Ten 22.225 mm balls on a 125 mm circle must stay evenly spaced while they roll round a greased bearing at about 410 rpm. Two identical parts do this, meeting face to face in the plane of the balls, so 24,000 are needed a year. Ten 3 mm rivets with 5.2 mm heads join them on the same circle, midway between the balls. The inner ring is 109.4 mm outside and the outer ring 139.5 mm inside, and the cage should touch neither. A seal lies 14 mm from the plane of the balls on each side.

The cage carries little load but must be thin, tough and cheap to repeat, so each half is a waved ring pressed from 1.9 mm DC01 strip.

Its pockets have a spherical radius of 11.3 mm, which gives the balls 0.19 mm of play. The ring runs from 112 to 138 mm in diameter, 1.3 mm clear of the inner ring and 0.75 mm clear of the outer. Both gaps exceed the pocket play, so the balls guide the cage and it stays off the rings.

The crowns reach 13.2 mm from the middle plane, 0.8 mm short of the seal's plane. Between pockets the bends leave flats about 7.6 mm long, enough for the 5.2 mm rivet heads. The 3.1 mm rivet holes are punched after forming, so that the pressing cannot pull them out of place.

CAD program (CadQuery, mm):

```python
"""Cage half."""

import cadquery as cq

BALLS, BALL_D, PITCH_D = 10, 22.225, 125  # 7/8 inch balls, for ratings of 96 kN dynamic and 71.5 kN static
CAGE_T, CAGE_W, POCKET_R, CAGE_BEND = 1.9, 13, 11.3, 5  # two waved ribbons, riveted face to face
RIVET_HOLE = 3.1


def make_waves(lift):
    """All that lies under a face of the cage: the ball side at lift 0, the outside at CAGE_T."""
    reach = PITCH_D / 2 + 2 * POCKET_R
    pockets = cq.Workplane("XY").polarArray(PITCH_D / 2, 0, 360, BALLS).sphere(POCKET_R + lift)
    return (
        cq.Workplane("XY", origin=(0, 0, lift))
        .circle(reach)
        .extrude(-2 * POCKET_R)
        .union(pockets)
        .edges("%CIRCLE")
        .filter(lambda e: abs(e.Center().z - lift) < 1e-3 and e.radius() < BALL_D)
        .fillet(CAGE_BEND - lift)
    )


ring = (
    cq.Workplane("XY")
    .circle((PITCH_D + CAGE_W) / 2)
    .circle((PITCH_D - CAGE_W) / 2)
    .polarArray(PITCH_D / 2, 180 / BALLS, 360, BALLS)
    .circle(RIVET_HOLE / 2)
    .extrude(BALL_D)
)

cage = make_waves(CAGE_T).cut(make_waves(0)).intersect(ring)

result = cage
```
